Two levers open and close a gripper's jaws, and this piece pulls their inner heads down to close them. Heights are from the floor of a yoke, which pushes the same heads up. The heads are hardened, 4 mm high and 6 wide, one on each side of the axis. They touch between 4.0 and 5.3 from the axis, and their noses come within 2.6 of it. They need about 0.1 of play in height. The yoke's floor is 2.5 thick with a 3.1 hole; below it the rod has an M3 thread 7.5 deep. This piece also clamps yoke to rod. It moves in a 13 mm bore, and is tightened from above with a flat driver. The pull is 221 N, shared by the heads, which slide as they tilt, greased. 800 are needed a year.

The lever heads slide under load, so the face that pulls them must be hard, while the thread below must stay tough. I use 16MnCr5, turned soft, then case-hardened only above the stud and ground under the cheek.

The cheek is 12.5 mm across and 2.5 mm thick. It covers the contact out to 5.3 mm and clears the 13 mm bore. Its underside is 4.1 mm above the yoke's floor, which gives the 4 mm heads their 0.1 mm of play. The neck is 4.8 mm in diameter, 0.2 mm clear of the levers' noses, and meets the cheek in an R0.5 fillet. The neck's foot clamps the yoke.

The M3 stud is 9 mm long, so 6.5 mm enters the rod. At 1 N m it pulls with about 1/(0.2 × 0.003) = 1.7 kN, far above the 221 N in service, so the joint stays closed. A slot 1.5 mm wide and 1.2 mm deep takes the driver.

The part in build123d (millimetres):

```python
"""Spool. Upper cheek and neck; its stud clamps the yoke to the rod."""

from dataclasses import dataclass
from build123d import *

@dataclass(frozen=True)
class Bore:
    """A drilled hole: tapped if it has a pitch; seat is a counterbore (diameter, depth), sink a 90 degree countersink."""
    d: float
    depth: float
    pitch: float = 0
    reamed: bool = False
    through: bool = False
    flat: bool = False
    seat: tuple = ()
    sink: float = 0

    @property
    def drill_d(self):
        return round(20 * (self.d - self.pitch - 0.1 * self.reamed)) / 20

    @property
    def drill_depth(self):
        return self.depth if self.through else self.depth + 1.55 * self.pitch + 0.6 * self.reamed


LEAD_IN = 0.5
ROD_BALL_D = 4
BALL_PLAY = 0.1  # the heads are hardened and not ground
SPOOL_D, SPOOL_CHEEK, SPOOL_NECK_D, SPOOL_ROOT_R, SPOOL_GAP = 12.5, 2.5, 4.8, 0.5, ROD_BALL_D + BALL_PLAY
SPOOL_H = SPOOL_GAP + SPOOL_CHEEK
SPOOL_STUD_L = 9
ROD_TAP = Bore(3, 7.5, 0.5)
SPOOL_PROFILE = [(ROD_TAP.d / 2 - 0.4, -SPOOL_STUD_L), (ROD_TAP.d / 2, 0.4 - SPOOL_STUD_L), (ROD_TAP.d / 2, 0), (SPOOL_NECK_D / 2, 0),
                 (SPOOL_NECK_D / 2, SPOOL_GAP), (SPOOL_D / 2, SPOOL_GAP), (SPOOL_D / 2, SPOOL_H - LEAD_IN), (SPOOL_D / 2 - LEAD_IN, SPOOL_H)]
DRIVER_SLOT = (1.5, 1.2)
ON_BASE = (Align.CENTER, Align.CENTER, Align.MIN)
FAR = 100


def turned(*profile):
    """A solid of revolution about z from corners (radius, height)."""
    with BuildPart(mode=Mode.PRIVATE) as body:
        with BuildSketch(Plane.XZ):
            with BuildLine():
                Polyline(*profile, close=True)
            make_face()
        revolve(axis=Axis.Z)
    return body.part


def solid_turned(profile):
    """The same, filled to the axis."""
    return turned((0, profile[0][1]), *profile, (0, profile[-1][1]))


with BuildPart() as spool:
    add(solid_turned(SPOOL_PROFILE))
    neck = [e for e in spool.edges().filter_by(GeomType.CIRCLE) if abs(e.radius - SPOOL_NECK_D / 2) < 1e-4]
    fillet(ShapeList(neck).sort_by(Axis.Z)[-1], SPOOL_ROOT_R)
    with Locations((0, 0, SPOOL_H - DRIVER_SLOT[1])):
        Box(FAR, *DRIVER_SLOT, align=ON_BASE, mode=Mode.SUBTRACT)

result = spool.part
```
